The left end box of a moving portal, 70 mm wide, needs a rear wall that also holds a home switch and the bracket for a rolling bundle of five leads. With x = 0 in the box's middle (right is +x), y = 0 on the wall's inner face (rearward is +y) and z = 0 at the box's underside, the floor's rear edge covers z = 6 to 16 with M4 threads at x = -30 and 6, z = 11; the lid lies at z = 52 with screws at x = -24 and 2, y = 5. The switch is a smooth barrel, 6.5 mm across and 30 mm long, at x = 27, z = 29.5, with its face at y = -1 and adjustable; the bracket covers x = -33 to -7, z = 9 to 29 on the rear face, with screws at x = -27 and -13, z = 22. A bearing stand passes beneath, up to z = 4. One is made, for indoor use.

Everything here screws to or through one flat plate, so I mill it from 10 mm aluminium. It starts at z = 6, level with the floor's thin rear edge, and so clears the passing stand by 2 mm.

The lead bracket covers one of the two floor screws. Their 4 mm heads are therefore sunk 4.5 mm deep, and the bracket lies flat. The bracket's own M4 threads go right through the plate.

The switch slides in a plain 6.6 mm hole, so its sensing gap can be set from behind. An M3 set screw from the wall's right edge holds it. The hole is close to that edge, so the thread is short and easily drilled. The lid's screws enter M4 threads 8 mm deep in the top edge.

The model, in build123d:

```python
"""Left rear. Here y = 0 lies in the middle of the plate's thickness, 5 mm behind the inner face from which the brief measures; x and z are the brief's."""

import itertools
from typing import NamedTuple
from build123d import *

SIDES = {"+X": (1, 0, 0), "-X": (-1, 0, 0), "+Y": (0, 1, 0), "-Y": (0, -1, 0), "+Z": (0, 0, 1), "-Z": (0, 0, -1)}
PITCH = {3: 0.5, 4: 0.7, 5: 0.8, 6: 1.0, 8: 1.25}
TAP_DRILL = {3: 2.5, 4: 3.3, 5: 4.2, 6: 5.0, 8: 6.8}
CLEARANCE = {3: 3.4, 4: 4.5, 5: 5.5, 6: 6.6, 8: 9.0}
COUNTERBORE = {3: 6.2, 4: 7.4, 5: 9.0, 6: 11.0, 8: 15.0}
SUNK_HEAD = 2.24  # ISO 10642 head over thread diameter
DRILL_POINT = 0.3  # height of a 118 degree point over its diameter


class Zone(NamedTuple):
    """A block or pocket by its limits, with corner radius r round the axis `along`."""
    x: tuple
    y: tuple
    z: tuple
    r: float = 0
    along: str = "Z"


class Holes(NamedTuple):
    """Like holes whose mouths look toward `side`. kind: tap, clear, cbore, csink, ream, seat or plain."""
    kind: str
    size: float
    side: str
    mouths: list
    depth: float
    through: bool = True
    sink: float = 0


def span(width, middle=0):
    return (middle - width / 2, middle + width / 2)


def grid(*values):
    """Every point that the given x, y and z values (one or several of each) make."""
    return list(itertools.product(*(v if isinstance(v, (tuple, list)) else (v,) for v in values)))


def prism(zone, mode=Mode.ADD):
    """Sketches a zone's rectangle and extrudes it in the part that is being built."""
    plane, u, v, w = {"Z": (Plane.XY, zone.x, zone.y, zone.z), "X": (Plane.YZ, zone.y, zone.z, zone.x), "Y": (Plane.ZX, zone.z, zone.x, zone.y)}[zone.along]
    with BuildSketch(plane.offset(w[0])) as sketch:
        with Locations((sum(u) / 2, sum(v) / 2)):
            if zone.r:
                RectangleRounded(u[1] - u[0], v[1] - v[0], zone.r)
            else:
                Rectangle(u[1] - u[0], v[1] - v[0])
    extrude(sketch.sketch, w[1] - w[0], dir=plane.z_dir, mode=mode)


def turned(profile, mode=Mode.ADD):
    """Revolves an outline of (radius, z) points about Z."""
    with BuildSketch(Plane.XZ) as sketch:
        with BuildLine():
            Polyline(*profile, close=True)
        make_face()
    revolve(sketch.sketch, Axis.Z, mode=mode)


def hole_profile(holes):
    """Half the section of one hole, as (radius, depth) from its mouth down."""
    size, depth, r = holes.size, holes.depth, holes.size / 2
    if holes.kind == "tap" and not holes.through:
        core, drilled = TAP_DRILL[size], depth + 2 * PITCH[size]
        return [(r, 0), (r, depth), (core / 2, depth), (core / 2, drilled), (0, drilled + DRILL_POINT * core)]
    if holes.kind in ("ream", "seat"):
        mouth = [(r + holes.sink, 0), (r, holes.sink), (r, depth)]
        if holes.through or holes.kind == "seat":
            return [*mouth, (0, depth)]
        pilot = round(size - 0.2, 1)
        return [*mouth, (pilot / 2, depth), (pilot / 2, depth + 1), (0, depth + 1 + DRILL_POINT * pilot)]
    if holes.kind in ("clear", "cbore", "csink"):
        r = CLEARANCE[size] / 2
    head = {"cbore": lambda: [(COUNTERBORE[size] / 2, 0), (COUNTERBORE[size] / 2, holes.sink), (r, holes.sink)],
            "csink": lambda: [(SUNK_HEAD * size / 2, 0), (r, SUNK_HEAD * size / 2 - r)]}.get(holes.kind, lambda: [(r, 0)])()
    return [*head, (r, depth), (0, depth)]


def mouths(holes, down=0):
    """A place at each mouth, `down` inside it, with Z pointing out of the hole."""
    way = Vector(SIDES[holes.side])
    return [Plane(Vector(at) - way * down, z_dir=way).location for at in holes.mouths]


def drill(*groups):
    """Cuts groups of holes in the part that is being built."""
    for holes in groups:
        with BuildPart(mode=Mode.PRIVATE) as tool:
            turned([(0, 0), *((r, -depth) for r, depth in hole_profile(holes))])
        with Locations(*mouths(holes)):
            add(tool.part, mode=Mode.SUBTRACT)


def tapped(size, side, at, depth, through=False):
    return Holes("tap", size, side, at, depth, through)


def counterbored(size, side, at, depth, sink=None):
    return Holes("cbore", size, side, at, depth, sink=sink or size + 0.5)


CARRIAGE_H = 18
CARRIAGE_W = 54
CARRIAGE_L = 60
PROBE_D = 6.5
PROFILE = 30
GANTRY_Y, FOOT_AT = 76, PROFILE + CARRIAGE_H
FOOT = Zone((-CARRIAGE_W / 2, 34), span(CARRIAGE_L), (0, 27))
PLATE = FOOT._replace(z=(0, 8))
WALL_T = 10
BOX_L = 86
BOX_Y = GANTRY_Y + FOOT.y[0] + BOX_L / 2
BEAM_H = 117
BEAM_W = 36
X_BELT_H = 112.5
LEFT_W = 70
LEFT_AT = FOOT_AT + FOOT.z[1] + PLATE.z[1]
LEFT_WALL_H = 52
LEFT_SCREWS_X = (-24, 2)
LEFT_REAR_SCREWS_X = (-30, 6)
LEFT_REAR_SCREWS_H = 11
LEFT_FLOOR = Zone(span(LEFT_W), span(BOX_L - 2 * WALL_T), (0, BEAM_H - BEAM_W / 2 - LEFT_AT))
LEFT_RELIEF = Zone(LEFT_FLOOR.x, (GANTRY_Y + FOOT.y[1] - BOX_Y, LEFT_FLOOR.y[1]), (0, 6))  # passes over the rear stand
LEFT_FRONT = Zone(LEFT_FLOOR.x, span(WALL_T), (0, LEFT_WALL_H))
LEFT_REAR = LEFT_FRONT._replace(z=(LEFT_RELIEF.z[1], LEFT_WALL_H))
X_SWITCH = (LEFT_W / 2 - 8, -WALL_T / 2 - 1, X_BELT_H - LEFT_AT)  # looks through the rear wall, well over the floor
CABLE_ANGLE_T = 4
CABLE_ANGLE_AT = (-20, WALL_T / 2, 9)
CABLE_ANGLE_HOLES = Holes("clear", 4, "+Y", grid(span(14), CABLE_ANGLE_T, 13), CABLE_ANGLE_T)
LEFT_WALL_TAPS = tapped(4, "+Z", grid(LEFT_SCREWS_X, 0, LEFT_WALL_H), 8)
LEFT_REAR_SCREW_HOLES = counterbored(4, "+Y", grid(LEFT_REAR_SCREWS_X, WALL_T / 2, LEFT_REAR_SCREWS_H), WALL_T)
LEFT_REAR_HOLES = (LEFT_WALL_TAPS, LEFT_REAR_SCREW_HOLES, Holes("plain", PROBE_D + 0.1, "+Y", [(X_SWITCH[0], WALL_T / 2, X_SWITCH[2])], WALL_T),
                   tapped(3, "+X", [(LEFT_W / 2, 0, X_SWITCH[2])], LEFT_W / 2 - X_SWITCH[0] - 2.5, True),
                   tapped(4, "+Y", [(CABLE_ANGLE_AT[0] + x, WALL_T / 2, CABLE_ANGLE_AT[2] + z) for x, _, z in CABLE_ANGLE_HOLES.mouths], WALL_T, True))

with BuildPart() as wall:
    prism(LEFT_REAR)
    drill(*LEFT_REAR_HOLES)

result = wall.part
```
